Carries soil inward from a drill bit and pushes the bit out by 10 mm. Positions are along its axis from the probe's centre line, outward positive, before it feeds.
- Turned by a sleeve with two slots 3 mm wide; 9.7 mm inside, 13 mm outside. Torque up to 0.5 N m. It drills clockwise, seen from the tail.
- Two springs, up to 9.4 mm across, push on its tail at -3.5 with 35 N, falling to 13 N.
- Runs in a 9.2 mm barrel from x = 8 outward. The barrel's rear step ends the feed.
- Soil must drop through a 5 mm chute at x = 11.
- The bit has a 3.5 mm hexagon shank, 3.2 mm of which enters the auger's front end at 14.2.
- Until assembly is done, a 1.5 mm pin from the side at -0.4 must hold it back.
- Abrasive soil, -120 °C, no grease. Four a year.

Soil wears the flutes, so the part is 420 stainless, which can be hardened. The blank is turned; flutes and tail are then milled.

The body is 9 mm across, 0.1 mm a side inside the barrel. Two right-hand flutes of 8 mm lead, 3 mm wide, leave a 5.8 mm core. At 0.5 N m that core sees only about 17 MPa, even round the bit's socket, so the depth goes to the soil.

At the tail a 9.6 mm disc seats both springs. Two lugs on it, 12.8 mm across and 2.9 mm wide, run in the sleeve's slots. They take the torque about 5.6 mm from the axis; closer in, the slots would drag harder on the weak springs. The lugs' front faces start at -2 and meet the barrel's step at 8, after exactly 10 mm.

A neck 3 mm long ahead of the disc takes the assembly pin. The bit's socket is blind, so adhesive cannot reach the slide.

The model, in CadQuery:

```python
"""Auger, built along z: the brief's x is z here, from the same origin."""

import math
import cadquery as cq

GLUE_GAP = 0.03  # a side, in bonded seats
DRILL_POINT = 140
AUGER_D = 9
AUGER_CORE_D = 5.8
AUGER_TAIL = -3.5
AUGER_END = 14.2
FLUTE_LEAD, FLUTE_W, TAIL_D, TAIL_L = 8, 3, 9.6, 2.3
KEYWAY_W, LUG_D, LUG_L, LUG_RELIEF_D, SLIDE_PLAY = 3, 12.8, 1.5, 2.1, 0.1  # the auger's two lugs in the sleeve's slots
SHANK_AF, SHANK_GRIP, SHANK_HOLE = 3.5, 3.2, 4.5


def hexagon(across_flats):
    return cq.Workplane("XY", origin=(0, 0, SOCKET_X)).polygon(6, across_flats / math.cos(math.radians(30)))


NECK_X, LUG_W, LUG_END = AUGER_TAIL + TAIL_L, KEYWAY_W - SLIDE_PLAY, AUGER_TAIL + LUG_L
LUG_RELIEFS = [(i * (TAIL_D / 2 + 0.5), j * (LUG_W + LUG_RELIEF_D) / 2) for i in (-1, 1) for j in (-1, 1)]  # the cutter's room in the corners
SOCKET_X = AUGER_END - SHANK_GRIP - 0.3


def auger_tail():
    plane = cq.Workplane("XY", origin=(0, 0, AUGER_TAIL))
    return (
        plane.rect(LUG_D + 1, LUG_W).extrude(LUG_L)
        .intersect(plane.circle(LUG_D / 2).extrude(LUG_L))
        .union(plane.circle(TAIL_D / 2).extrude(LUG_L))
        .cut(plane.pushPoints(LUG_RELIEFS).slot2D(2 + LUG_RELIEF_D, LUG_RELIEF_D).extrude(LUG_L))
    )


helix = cq.Wire.makeHelix(FLUTE_LEAD, FLUTE_LEAD, AUGER_D / 2, center=cq.Vector(0, 0, NECK_X))
turn = (
    cq.Workplane("XZ")
    .polyline([
        (AUGER_CORE_D / 2, NECK_X),
        (AUGER_D / 2 + 1, NECK_X),
        (AUGER_D / 2 + 1, NECK_X + FLUTE_W),
        (AUGER_CORE_D / 2, NECK_X + FLUTE_W),
    ])
    .close()
    .sweep(helix, isFrenet=True)
)

auger = cq.Workplane("XY", origin=(0, 0, LUG_END)).circle(AUGER_D / 2).extrude(AUGER_END - LUG_END)
for angle in (0, 180):
    for k in range(2):
        auger = auger.cut(turn.rotate((0, 0, 0), (0, 0, 1), angle).translate((0, 0, k * FLUTE_LEAD)))

neck = AUGER_CORE_D / 2 - 0.02
auger = auger.cut(cq.Workplane("XY", origin=(0, 0, NECK_X)).circle(AUGER_D).circle(neck).extrude(FLUTE_W))
auger = auger.union(auger_tail())

# blind, so the bit's adhesive stays out of the slide
drilled = (
    cq.Workplane("XZ")
    .polyline([
        (0, AUGER_END),
        (SHANK_AF / 2, AUGER_END),
        (SHANK_AF / 2, AUGER_END - SHANK_HOLE),
        (0, AUGER_END - SHANK_HOLE - SHANK_AF / 2 / math.tan(math.radians(DRILL_POINT / 2))),
    ])
    .close()
    .revolve(360, (0, 0, 0), (0, 1, 0))
)
socket = hexagon(SHANK_AF + 2 * GLUE_GAP).extrude(AUGER_END - SOCKET_X)

result = auger.cut(drilled).cut(socket)
```
